Behind a small hatch in a robot's side, a fitter reaches the battery's isolator switch and a charging socket. Your part holds both. x is forward and y left from the robot's centre, z up from the floor.

The hatch is centred at x = 305, z = 398, and the inside of its frame is at y = -585. The two units sit side by side at x = 260 and 350, z = 398. Each body is 62 wide, 56 high and 40 deep, with a 32 mm round nose that points to the hatch. Counting its knob, the switch reaches 40 mm forward of its body. Each has M4 threads 24 mm left and right of its centre.

The body floor's top is at z = 305, with M5 nuts at x = 235 and 375, y = -512. Cables leave to the rear. Plugging in pushes with up to 200 N. Dry and indoors; 60 a year.

An L of 3 mm S235 does this with one bend: laser cut, folded and zinc plated. The upright is 180 wide and 135 high, so both bodies fit side by side with 28 mm between them. Its front face is at y = -535. With the units behind the sheet, the knob ends at y = -572, 13 mm short of the hatch's frame.

The noses pass 34 mm holes, and the M4 screws go in from the front, where the hatch side is open during assembly. The foot turns inward, under the units, and has two 5.5 mm holes for the floor's nuts.

A 200 N push acts 93 mm above the floor. At the bend that gives 18.6 N m / (180 x 3² / 6) = 69 MPa, and the upright itself gives about 0.6 mm at the socket. No ribs or side flanges are needed, so the rear stays open for cables.

The model, in OpenSCAD:

```openscad
// Service bracket.

$fn = 96;

CLEAR_4 = 4.5;  // ISO 273 clearance holes
CLEAR_5 = 5.5;
PLATE_Z = 160;
PLATE_T = 10;
FRAME_PAD_T = 12;
PLATE_TOP = PLATE_Z + PLATE_T;
BEAM_H = 120;
BEAM_TOP = PLATE_TOP + BEAM_H;
TRAY_T = 3;
FLOOR_Z = BEAM_TOP + FRAME_PAD_T;
FLOOR_TOP = FLOOR_Z + TRAY_T;
SERVICE_Y = -535;
SERVICE_Z = 398;
ISOLATOR_X = 260;
SOCKET_X = 350;
SERVICE_SCREW = 24;
SERVICE_BOLTS = [[235, -512], [375, -512]];
HATCH_X = 305;
SIGNS = [1, -1];

function arc(centre, r, from, to, steps = $fn / 4) =
    [for (i = [0 : steps])
        let (a = from + (to - from) * i / steps)
        centre + r * [cos(a), sin(a)]];

// Sketch in y and z; extrudes toward +x.
module across_x(x, length) {
    translate([x, 0, 0])
        rotate([90, 0, 90])
            linear_extrude(length)
                children();
}

// Hole along y that reaches depth to both sides of the point.
module hole_y(d, point, depth = 8) {
    translate(point)
        rotate([90, 0, 0])
            cylinder(d = d, h = 2 * depth, center = true);
}

// Hole along z that reaches depth to both sides of the point.
module hole_z(d, point, depth = 8) {
    translate(point)
        cylinder(d = d, h = 2 * depth, center = true);
}

// Section of bent sheet; t is the thickness and the inside radius.
module bent_strip(t) {
    centre = [SERVICE_Y + 2 * t, FLOOR_TOP + 2 * t];
    polygon(concat(
        [[SERVICE_Y, 440]],
        arc(centre, 2 * t, 180, 270),
        [[SERVICE_Y + 42, FLOOR_TOP], [SERVICE_Y + 42, FLOOR_TOP + t]],
        arc(centre, t, 270, 180),
        [[SERVICE_Y + t, 440]]
    ));
}

module service_bracket() {
    difference() {
        across_x(HATCH_X - 90, 180)
            bent_strip(TRAY_T);

        for (x = [ISOLATOR_X, SOCKET_X]) {
            hole_y(34, [x, SERVICE_Y, SERVICE_Z]);
            for (s = SIGNS)
                hole_y(CLEAR_4, [x + s * SERVICE_SCREW, SERVICE_Y, SERVICE_Z]);
        }

        for (p = SERVICE_BOLTS)
            hole_z(CLEAR_5, [p[0], p[1], FLOOR_TOP]);
    }
}

service_bracket();
```
